Four of these join a steel cover to a rack cable manager, 80,000 a year. Each must act as hinge or latch, by hand, and let the cover come right off.

Datum: the axis of two 4.5 mm round bars in line, with a 5 mm gap between their domed ends; the clip is centred on the gap. A bead of 0.75 mm radius stands 0.7 mm proud along the bars' front, 13 degrees inward.

The cover is 2 mm steel plus up to 0.1 mm of powder a side. Its back is 13 mm forward of the axis and its edge 5 mm outward. Under the clip it has a notch 20.4 mm wide and 3 mm deep, with R1 corners, and a 10 x 4 mm window centred 9.5 mm inward.

The cover turns 144 degrees about the bars and should stay at the end of its swing. Each clip lets go at 5 to 17 N pulled forward, and carries up to 75 N pressing inward on the bars. Room: 17 mm either side, 8 mm outward. UL 94 V-0.

One moulding in polycarbonate V0 does everything, with its own elasticity as the spring. It is drawn along the hinge axis, so both jaws are plain sections.

The outer jaw is stiff and takes the 75 N: 75 x 10.75 / 25.2 mm³ = 32 MPa at its root. The pad bends harder. The inner jaw hangs on a 1.2 mm leaf. Its lead-in slopes at 35 degrees and its catch at 50, so it shuts more easily than it lets go. The pad's strength and the release force must be tested. A shallower heel below the catch lets the bead lift the jaw as the cover turns.

A key 4.2 mm wide stands in the bars' gap and stops sideways sliding. Its nose reaches 10 mm behind the axis, past the jaws, so it finds the gap first.

On the cover, a bridge sits in the notch, chamfered under its ends to clear the round corners. A 1 mm barb on the back of the front pad clicks into the window.

The model, in FreeCAD:

```python
"""Hinge clip."""

import FreeCAD as App
import Part
from FreeCAD import Vector
from math import cos, radians, sin, tan

COVER_T = 2
COAT = 0.1  # room for the powder coat
COVER_H = 38
COVER_Y = -98
NOTCH_D = 3
WINDOW_W, WINDOW_H, WINDOW_Z = 10, 4, 4.5  # under the clips, for their barbs
BLEND_R = 1
DRAFT = 0.6
BAR_D = 4.5
BAR_Y = -85
BAR_Z = 14
PAD_W, PAD_H, PAD_T = 22, 19, 2.5
PAD_R, PAD_ARCH, PAD_EDGE, PAD_PROUD = 2.5, 0.5, 1, 0.2
CLIP_W, CLIP_WALL, CLIP_R = 20, 2, 0.6  # behind the cover
BRIDGE_CHAMFER = 1  # under the bridge's ends, in the cover's notch
LEG_LEAN, BARB, BARB_L, BARB_PLAY = 0.25, 1, 3, 0.25  # on the bare cover; the leg's foot pinches the coated one
JAW_L, JAW_SLOPE = 7, 4.5  # stiff outer jaw
SPRING_W, SPRING_T, SPRING_Y, JAW_Z = 15, 1.2, -9.5, -3.1  # inner jaw on a leaf spring
LIP_ANGLE, LIP_L, PRELOAD = 50, 1.3, 0.2  # its catch, drawn free, into the bar
HEEL_ANGLE, HEEL_DROP = 35, 0.6  # shallow slope just below where the bar bears, on which the cam lifts the jaw
CREST_ANGLE, CREST_L, RAMP_ANGLE, RAMP_L = 3, 1.5, 35, 4.5  # its lead-in
KEY_W, KEY_H, KEY_Z, KEY_L, KEY_NOSE = 4.2, 2.5, 0.7, 10, 4  # key between the bars
BAR_R = BAR_D / 2
LEG_Y = COVER_Y - BAR_Y
PAD_Y, ROOT_Y = LEG_Y - COVER_T, LEG_Y + LEG_LEAN + CLIP_WALL
CLIP_TOP = COVER_H / 2 - BAR_Z
CLIP_FOOT = CLIP_TOP + PAD_PROUD - PAD_H
CATCH_Z = WINDOW_Z + WINDOW_H / 2 - BAR_Z - BARB_PLAY


def prism(points, direction):
    """A closed polygon, extruded."""
    return Part.Face(Part.makePolygon(points + points[:1])).extrude(direction)


def clip_pad():
    """The clip's pad on the cover's face; its back leans away from the middle for draft."""
    top, lean = CLIP_TOP + PAD_PROUD, PAD_W * tan(radians(DRAFT))
    left = Vector(-PAD_W / 2, PAD_Y, CLIP_FOOT + PAD_ARCH)
    right = Vector(PAD_W / 2, PAD_Y, CLIP_FOOT + PAD_ARCH)
    arch = Part.Arc(left, Vector(0, PAD_Y, CLIP_FOOT), right).toShape()
    sides = Part.makePolygon([right, Vector(PAD_W / 2, PAD_Y, top), Vector(-PAD_W / 2, PAD_Y, top), left])
    pad = Part.Face(Part.Wire([arch] + sides.Edges)).extrude(Vector(0, -PAD_T, 0))
    lower_corners = [e for e in pad.Edges if e.BoundBox.YLength > PAD_T / 2 and e.CenterOfMass.z < 0]
    pad = pad.makeFillet(PAD_R, lower_corners)
    face = min(pad.Faces, key=lambda f: f.CenterOfMass.y)
    pad = pad.makeFillet(PAD_EDGE, face.Edges)
    back = prism(
        [Vector(x, y, -PAD_H) for x, y in (
            (0, PAD_Y), (PAD_W, PAD_Y - lean), (PAD_W, 0), (-PAD_W, 0), (-PAD_W, PAD_Y - lean))],
        Vector(0, 0, 2 * PAD_H),
    )
    return pad.cut(back)


def heading(length, angle):
    """A step in a section, rearward and rising at that angle."""
    return Vector(length * cos(radians(angle)), length * sin(radians(angle)), 0)


def rounded_section(*corners):
    """A section across the hinge axis, from each corner's y, z and radius."""
    points = [Vector(0, y, z) for y, z, _ in corners]
    bends = []
    for i, point in enumerate(points):
        radius = corners[i][2]
        before = (points[i - 1] - point).normalize()
        after = (points[(i + 1) % len(points)] - point).normalize()
        half = before.getAngle(after) / 2
        setback = radius / tan(half)
        middle = point + (before + after).normalize() * (radius / sin(half) - radius)
        bends.append((point + before * setback, middle, point + after * setback))
    edges = []
    for i, (start, middle, end) in enumerate(bends):
        if corners[i][2]:
            edges.append(Part.Arc(start, middle, end).toShape())
        edges.append(Part.LineSegment(end, bends[(i + 1) % len(bends)][0]).toShape())
    return Part.Wire(edges)


def drafted(section, width):
    """A section widened to both sides of the middle, with draft."""
    end = section.makeOffset2D(-width / 2 * tan(radians(DRAFT)), 2)  # 2: sharp corners stay sharp
    right, left = [
        Part.makeLoft([section, end.translated(Vector(side * width / 2, 0, 0))], True) for side in (1, -1)
    ]
    return right.fuse(left)


def inner_jaw():
    """Section of the jaw that hangs on a leaf spring; the clip's leg stops it before it is overstrained."""
    back, belly, flare = SPRING_Y + SPRING_T, JAW_Z - CLIP_WALL, CLIP_R / 2
    lip = heading(BAR_R, LIP_ANGLE - 90) + heading(LIP_L, LIP_ANGLE) + Vector(0, PRELOAD, 0)
    heel = lip - heading(LIP_L + HEEL_DROP, LIP_ANGLE)
    foot = heel - heading((heel.y - JAW_Z) / sin(radians(HEEL_ANGLE)), HEEL_ANGLE)
    crest = lip + heading(CREST_L, -CREST_ANGLE)
    ramp = crest + heading(RAMP_L, -RAMP_ANGLE)
    tip, hollow = ramp + heading(SPRING_T, -90 - RAMP_ANGLE), crest + heading(CLIP_WALL, -90 - RAMP_ANGLE / 2)
    return rounded_section(
        # Spring, flared at its root
        (back, JAW_Z, CLIP_R), (back, BAR_R - flare, BLEND_R), (back + CLIP_R, BAR_R + flare, 0),
        (SPRING_Y - CLIP_R, BAR_R + flare, 0), (SPRING_Y, BAR_R - flare, BLEND_R), (SPRING_Y, belly, CLIP_R),
        # Back of the jaw
        (foot.x + CLIP_WALL / 2, belly, CLIP_WALL), (hollow.x, hollow.y, BLEND_R), (tip.x, tip.y, CLIP_R / 2),
        # A ramp that leads the bar in, a steep lip that presses it into its seat, and a shallow heel for the cam
        (ramp.x, ramp.y, CLIP_R), (crest.x, crest.y, BLEND_R), (lip.x, lip.y, CLIP_R), (heel.x, heel.y, BLEND_R), (foot.x, foot.y, BLEND_R))


front, under, seat = PAD_Y - PAD_T / 3, CLIP_TOP - NOTCH_D + COAT, -BAR_R / sin(radians(LIP_ANGLE))
pad, jaw, body = clip_pad(), inner_jaw(), rounded_section(
    # Bridge in the cover's notch, and the leg behind the cover
    (front, CLIP_TOP, 0), (front, under, 0), (LEG_Y + LEG_LEAN, under, CLIP_R / 2), (LEG_Y, CLIP_FOOT, CLIP_R),
    (ROOT_Y, CLIP_FOOT, CLIP_R / 2), (ROOT_Y, BAR_R, CLIP_R),
    # Stiff outer jaw, with the seat opposite the lip
    (seat - CLIP_WALL, BAR_R, BLEND_R), (seat - CLIP_WALL, 0, CLIP_R), (seat, 0, CLIP_R), (-BAR_R * tan(radians(LIP_ANGLE / 2)), BAR_R, BLEND_R),
    (JAW_L, BAR_R, CLIP_R), (JAW_L, CLIP_TOP - (JAW_L - ROOT_Y) * tan(radians(JAW_SLOPE)), CLIP_R / 2), (ROOT_Y, CLIP_TOP, 0))

# Chamfers that clear the notch's round corners, so that the bridge seats on its floor
chamfers = [
    prism(
        [Vector(side * CLIP_W / 2 + x * BRIDGE_CHAMFER, LEG_Y + LEG_LEAN, under + (z - 1) * BRIDGE_CHAMFER)
         for x, z in ((2, 0), (0, 2), (-2, 0), (0, -2))],
        Vector(0, -COVER_T - PAD_T, 0),
    )
    for side in (1, -1)
]

# Key that stands between two bars; its pointed nose finds the gap before the jaws touch
key = prism(
    [Vector(x, y, KEY_Z) for x, y in (
        (KEY_W / 2, seat), (KEY_W / 2, KEY_L - KEY_NOSE), (CLIP_R / 2, KEY_L),
        (-CLIP_R / 2, KEY_L), (-KEY_W / 2, KEY_L - KEY_NOSE), (-KEY_W / 2, seat),
    )],
    Vector(0, 0, KEY_H),
)

# Barb on the pad's back that catches in the cover's window; a load on the jaws presses it in
tip, root = PAD_Y + BARB, PAD_Y - COAT
barb = drafted(
    rounded_section((root, CATCH_Z, 0), (root, CATCH_Z - BARB_L, 0), (tip, CATCH_Z - BARB / 2, 0), (tip, CATCH_Z, 0)),
    WINDOW_W - COVER_T,
)

clip = drafted(body, CLIP_W)
for chamfer in chamfers:
    clip = clip.cut(chamfer)
result = clip.multiFuse([drafted(jaw, SPRING_W), key, barb, pad]).removeSplitter()
Part.show(result)
```
